Between the glass funnel and glass base of a vacuum filter, this part carries the membrane and seals both ways. Heights are from the base's flat top.

- Base: 20 mm bore; flat from 22 to 37 mm diameter.
- O-ring, 25 × 3 mm, seals to the base. It is silicone of 40 Shore A, soft enough for the clamp alone to squeeze it home.
- Membrane: 25 mm, sometimes 24 mm, its underside at 6 mm. Flat forceps with 6 mm tips must reach its edge.
- Funnel: 25 mm nose pressing on the membrane from 20.9 to 24.5 mm diameter; its flange is 2.65 mm above the membrane's underside.
- Under the membrane: a steel cup 0.2 mm thick and 20.8 mm across, on a star 2 mm thick and 19.6 mm across. The cup's skirt has 0.8 mm of straight wall, ending 1.4 mm below its top. It must stay in, yet push out from below.
- Clamp 47 N; vacuum 30 N, through the star; 134 °C steam, 180 °C dry heat, ethanol.
- 2,000 a year.

PTFE stands the heat and solvent, and is soft enough to seal a membrane and grip a steel cup. It is turned from tube, O-ring groove included, and the two forceps notches are milled.

The 19.2 mm spigot centres the ring, with 0.8 mm for growth; at 180 °C it needs about 0.4. The groove is 2.5 mm deep, squeezing the O-ring about 16%, and starts at 25.5 mm so that slight stretch keeps the O-ring in.

The seat is 25.3 mm across, with a lead-in. The rim stands 2 mm over it, short of the funnel's flange. Two notches, opposite each other, start 11.4 mm from the axis; 10 mm wide, they leave 6 mm of straight wall between their corners for the forceps' tips. A centred 25 mm membrane overhangs there by 1.1 mm with 0.6 mm beneath. A 24 mm one can lie 0.65 mm off centre: a single notch starting at 11.7 mm would miss its edge by 0.35 mm, and the forceps could not get under it. With the two, it overhangs at one or the other by at least 0.5 mm. Beside the notches, 0.85 mm of seat is left to seal under a 25 mm membrane, and at least 0.7 mm under a 24 mm one.

Inside, a 20 mm pocket centres the star on a ledge around the 16 mm drain. The 20.6 mm recess above grips the cup by 0.2 mm, and a ramp leads it in. Heat undoes the grip: at 180 °C the recess grows by about 0.4 mm and the cup by 0.05, so a ring heated outside the clamp must lie cup upward until it cools. The recess ends 0.4 mm below the skirt, so the cup seats on the star alone.

The part in OpenSCAD (millimetres):

```openscad
// Support ring.

$fn = 96;

MEMBRANE_D = 25;

RING_D = 41;
RING_H = 8;
RING_CHAMFER = 0.4;

// centres the ring in the base's bore, with room to grow at 180 C
SPIGOT_D = 19.2;
SPIGOT_H = 3;
DRAIN_D = 16;

// filter 25 seat
SEAT_D = MEMBRANE_D + 0.3;
SEAT_Z = 6;
LEAD_IN = 0.5;

// two notches, opposite each other, let flat forceps in through the rim
NOTCH_W = 10;
NOTCH_CORNER = 2;

// the disc's edge overhangs the floor of one or the other, even if the disc is 24 mm and off centre
NOTCH_Y = MEMBRANE_D / 2 - 1.1;
NOTCH_Z = SEAT_Z - 0.6;

// grips the screen's skirt, and leads it in
RECESS_D = 20.6;
RAMP_W = 0.25;
RAMP_H = 0.6;

// centres the underdrain
POCKET_D = 20;
POCKET_DEPTH = 0.4;

// O-ring 25 x 3, kept in by 2% of stretch
GROOVE_D = 25.5;
GROOVE_W = 3.6;
GROOVE_DEPTH = 2.5;

UNDERDRAIN_T = 2;
SCREEN_T = 0.2;
SCREEN_H = UNDERDRAIN_T + SCREEN_T;

eps = 0.01;

// [r, z] from the ring's top face down to the drain: seat, recess, pocket and ledge.
function ring_bore() =
    let (ledge = SEAT_Z - SCREEN_H, step = ledge + POCKET_DEPTH)
    [
        [SEAT_D / 2 + LEAD_IN, RING_H],
        [SEAT_D / 2, RING_H - LEAD_IN],
        [SEAT_D / 2, SEAT_Z],
        [RECESS_D / 2 + RAMP_W, SEAT_Z],
        [RECESS_D / 2, SEAT_Z - RAMP_H],
        [RECESS_D / 2, step],
        [POCKET_D / 2, step],
        [POCKET_D / 2, ledge],
        [DRAIN_D / 2, ledge]
    ];

module section() {
    polygon(concat(
        [
            [DRAIN_D / 2, -SPIGOT_H],
            [SPIGOT_D / 2, -SPIGOT_H],
            [SPIGOT_D / 2, 0],
            [RING_D / 2 - RING_CHAMFER, 0],
            [RING_D / 2, RING_CHAMFER],
            [RING_D / 2, RING_H - RING_CHAMFER],
            [RING_D / 2 - RING_CHAMFER, RING_H]
        ],
        ring_bore()
    ));
}

module groove() {
    translate([0, 0, -eps])
        linear_extrude(GROOVE_DEPTH + eps)
            difference() {
                circle(d = GROOVE_D + 2 * GROOVE_W);
                circle(d = GROOVE_D);
            }
}

module notch() {
    translate([0, NOTCH_Y, NOTCH_Z])
        linear_extrude(RING_H)
            offset(r = NOTCH_CORNER)
                translate([-NOTCH_W / 2 + NOTCH_CORNER, NOTCH_CORNER])
                    square([NOTCH_W - 2 * NOTCH_CORNER, RING_D - 2 * NOTCH_CORNER]);
}

module ring() {
    difference() {
        rotate_extrude() section();
        groove();
        for (turn = [0, 180])
            rotate(turn) notch();
    }
}

ring();
```
